To show the operator where a plate shear will cut, a lamp at y −28, z 1370 throws the shadow of a taut 1 mm wire onto the lower blade's edge at y 0, z 810 (y rearward from the cut line, z up from the floor). We need the post that holds the wire's M3 stud at either end, at z 930 on the line from lamp to edge, and that shifts 3 mm each way to bring the shadow onto the edge. It fits on the end face of a fixed bar whose underside is at z 1035, with M5 threads at y −75 and −57, z 1046; the moving beam's front passes at y 3 and its blade's face at y 0.1, both up to 1 mm further forward beside the post when the blade gap is wide open; at 3° of rake the blade's end swings 3 mm past the bar's right end; the beam's end plate begins 30 mm outside the bar; we need 120 a year, two per machine.

On the line from lamp to edge, the wire belongs at y −6 (28 × 120/560), so the 3.4 mm hole for its stud is there. The two screw slots, 11.5 × 5.5 mm, allow 3 mm of shift each way. That moves the shadow by 3 × 560/440 = 3.8 mm.

The rear edge stands at y −4.8, because at 3° of rake the blade's end passes behind the right post. An edge at y −2.5, with a wall behind the hole, would reach y 0.5 when shifted fully back, and the blade would strike it by 0.4 mm at the smallest gap and up to 1.4 mm at the widest. The hole's rear side, shifted fully back, stands at y −1.3 (−6 + 1.7 + 3), which leaves at most 1.4 mm to the blade for a wall and the clearance together. So the hole has no wall behind it: it opens through the rear edge, 1.2 mm behind its axis. The opening is 2.4 mm high (2 × √(1.7² − 1.2²)), too narrow for the 3 mm stud to slip out.

Fully back, the rear edge reaches y −1.8. That clears the blade by 1.9 mm at the smallest gap and 0.9 mm at the widest, and the beam's front by 3.8 mm. The stud's own rear side, then at y −1.5, clears the blade by at least 0.6 mm. Its nut sits on the post's outer face, about 2 mm beyond the blade's end.

The wire's pull bends the leg most at the bar's underside, 105 mm above the hole. The leg therefore widens upward, from 7.2 mm at the foot to about 27 mm under the head.

The post is laser cut from 5 mm S235, slots included, and tumbled; the stud's hole is drilled in a jig, with a steel fence against the rear edge so that the drill doesn't break out sideways. Being flat, with no folds, it fits either end of the bar.

CAD program (build123d, mm):

```python
"""Shadow post. It hangs on an end of the fixed bar; y is measured from the cut line, z from the floor and x from the middle of the post's thickness."""

import math
from build123d import *

X = Vector(1, 0, 0)
Y = Vector(0, 1, 0)


def row(count, pitch, middle=0):
    """Evenly spaced places about a middle."""
    return [middle + pitch * (k - (count - 1) / 2) for k in range(count)]


TABLE_TOP = 730
BLADE_H = 80
WORK_Z = TABLE_TOP + BLADE_H
LAMP_Y = -28
LAMP_Z = 1370
SHADOW_Z = 930
SHADOW_Y = LAMP_Y * (SHADOW_Z - WORK_Z) / (LAMP_Z - WORK_Z)  # on the line from the lamps to the lower blade's edge
SHADOW_POST_T, SHADOW_POST_HEAD, SHADOW_POST_LEG, SHADOW_POST_BACK = 5, (-86, 18), (-32, -12), -4.8  # head: front and height; leg: front at its root and tip; back: shifted 3 to the rear, it still clears the blade
SHADOW_SCREW_Z = 1046
SHADOW_SHIFT = 6
SHADOW_SCREWS = [(y, SHADOW_SCREW_Z) for y in row(2, 18, -66)]
CLEAR = {3: 3.4, 4: 4.5, 5: 5.5, 6: 6.6, 8: 9, 10: 11, 12: 13.5, 16: 17.5, 20: 22}
UPRIGHT = (Align.CENTER, Align.CENTER, Align.MIN)
CUT = Mode.SUBTRACT


def toward(at, way, across=None):
    """A place whose z points along way, and its x along across."""
    way = Vector(way).normalized()
    across = across or (Y if abs(way.X) > 0.9 else X - way * way.X)
    return Plane(at, x_dir=across, z_dir=way).location


def outline(plane, points):
    """A closed sketch through points (u, v); a third number rounds that corner."""
    spots, turns = [Vector(*p[:2]) for p in points], []
    for k, p in enumerate(points):
        here = spots[k]
        back, on = (spots[k - 1] - here).normalized(), (spots[(k + 1) % len(spots)] - here).normalized()
        if len(p) == 3:
            half = math.radians(back.get_angle(on)) / 2
            reach = p[2] / math.tan(half)
            turns.append((here + back * reach, here + (back + on).normalized() * (p[2] / math.sin(half) - p[2]), here + on * reach))
        else:
            turns.append((here,))
    with BuildSketch(plane) as sketch:
        with BuildLine():
            for k, turn in enumerate(turns):
                if (turn[0] - turns[k - 1][-1]).length > 1e-6:
                    Line(turns[k - 1][-1], turn[0])
                if len(turn) == 3:
                    ThreePointArc(*turn)
        make_face()
    return sketch.sketch


def oblong(width, height, radius=None, centre=(0, 0)):
    """The corners of a rectangle."""
    return [(centre[0] + i * width / 2, centre[1] + j * height / 2, *([radius] if radius else [])) for i, j in ((-1, -1), (1, -1), (1, 1), (-1, 1))]


def along_x(points, start, end, mode=Mode.ADD):
    """Extrudes a section drawn in y and z."""
    extrude(outline(Plane.YZ.offset(min(start, end)), points), abs(end - start), dir=X, mode=mode)


def span(size, middle=0):
    return middle - size / 2, middle + size / 2


def boss(places, way, diameter, length, mode=Mode.ADD):
    with Locations(*[toward(at, way) for at in places]):
        Cylinder(diameter / 2, length, align=UPRIGHT, mode=mode)


def drill(places, way, diameter, depth):
    boss(places, way, diameter, depth, CUT)


(front, height), (root, tip), back = SHADOW_POST_HEAD, SHADOW_POST_LEG, SHADOW_POST_BACK
(low, high), foot = span(height, SHADOW_SCREW_Z), SHADOW_Z - 6
with BuildPart() as post:
    along_x([(front, low, 3), (root, low, 5), (tip, foot, 3), (back, foot, 3), (back, high, 3), (front, high, 3)], *span(SHADOW_POST_T))
    for at in SHADOW_SCREWS:
        along_x(oblong(CLEAR[5] + SHADOW_SHIFT, CLEAR[5], CLEAR[5] / 2, at), *span(SHADOW_POST_T), CUT)
    drill([(-SHADOW_POST_T / 2, SHADOW_Y, SHADOW_Z)], X, CLEAR[3], SHADOW_POST_T)  # it opens through the rear edge, too narrowly for the stud to slip out

result = post.part
```
